- This pin stops a clamp's nut from turning back while the clamp is shaken at 30 Hz. It clicks over the nut's notches on closing.
- Heights in mm above the nut's axis; the pin stands upright.
- Nut: 29.9 diameter, eight notches 4.4 wide, each with a ramp on one flank.
- Guide bush: bore 5.6 from 15.5 up to a roof at 31, then a 3.2 hole through to 32.5.
- Spring: 5.2 outside, 4.2 inside. It pushes down from the roof and is 12 long when the pin is down.
- Knob: rests on the bush at 32.5; M3 thread from below, 7.5 deep, then a 2.5 hole with a flat floor at 41. It must come up tight without setting the pin's height by chance.
- Lift: 4, limited inside the bush.
- Load: a hand forcing the wheel back with 5 N m. Thousands of clicks; disinfectant.
- 1,600 a year.

Wear and wet wiping together call for a hardenable stainless steel, so the pin is 420, turned from bar in one piece.

The tip is 4 across and ends at 13.3, which is 1.7 below the nut's rim. Forced back with 5 N m, it takes about 350 N, or 28 MPa in shear. Lifted by 4, it clears the rim by more than 2.

A 5.5 collar from 16 to 19 guides the pin in the bush and carries the spring. Above it a 4 mm shank runs inside the coils up to 27. There it steps down to 3, and this shoulder meets the bush's roof after exactly 4 of lift.

The 3 mm stem passes the roof and carries the M3 thread. It ends in a 2.2 dog point that seats on the floor of the knob's hole. The knob is thus tightened against a solid face, and the tip's depth depends on turned lengths and not on where a thread jams.

The model, in CadQuery:

```python
"""Lock pin."""

import cadquery as cq

LOCK_SEAT_Z = 25
LOCK_LIFT = 4
LOCK_BODY_H = 11
LOCK_SLOT = 3.5
LOCK_BORE = 5.6
LOCK_ROOF = 1.5
LOCK_TIP_D, LOCK_TIP_Z, LOCK_TIP_L, LOCK_COLLAR_L, LOCK_STEM_D, LOCK_STEM_IN = 4, 13.3, 2.7, 3, 3, 6
KNOB_FLOOR = 8.5
LOCK_DOG_D = 2.2

LOCK_TOP = LOCK_SEAT_Z + LOCK_BODY_H
KNOB_Z = LOCK_TOP - LOCK_SLOT
LOCK_ROOF_Z = KNOB_Z - LOCK_ROOF
LOCK_COLLAR_Z = LOCK_TIP_Z + LOCK_TIP_L + LOCK_COLLAR_L

collar, stop, end, top = LOCK_BORE - 0.1, LOCK_ROOF_Z - LOCK_LIFT, KNOB_Z + LOCK_STEM_IN, KNOB_Z + KNOB_FLOOR

result = (
    cq.Workplane("XZ")
    .moveTo(0, LOCK_TIP_Z)
    .lineTo(LOCK_TIP_D / 2 - 0.2, LOCK_TIP_Z)
    .lineTo(LOCK_TIP_D / 2, LOCK_TIP_Z + 0.2)
    .lineTo(LOCK_TIP_D / 2, LOCK_TIP_Z + LOCK_TIP_L)
    .lineTo(collar / 2, LOCK_TIP_Z + LOCK_TIP_L)
    .lineTo(collar / 2, LOCK_COLLAR_Z)
    .lineTo(LOCK_TIP_D / 2, LOCK_COLLAR_Z)
    .lineTo(LOCK_TIP_D / 2, stop)
    .lineTo(LOCK_STEM_D / 2, stop)
    .lineTo(LOCK_STEM_D / 2, end - 0.4)
    .lineTo(LOCK_DOG_D / 2, end)
    .lineTo(LOCK_DOG_D / 2, top - 0.2)
    .lineTo(LOCK_DOG_D / 2 - 0.2, top)
    .lineTo(0, top)
    .close()
    .revolve(360, (0, 0, 0), (0, 1, 0))
)
```
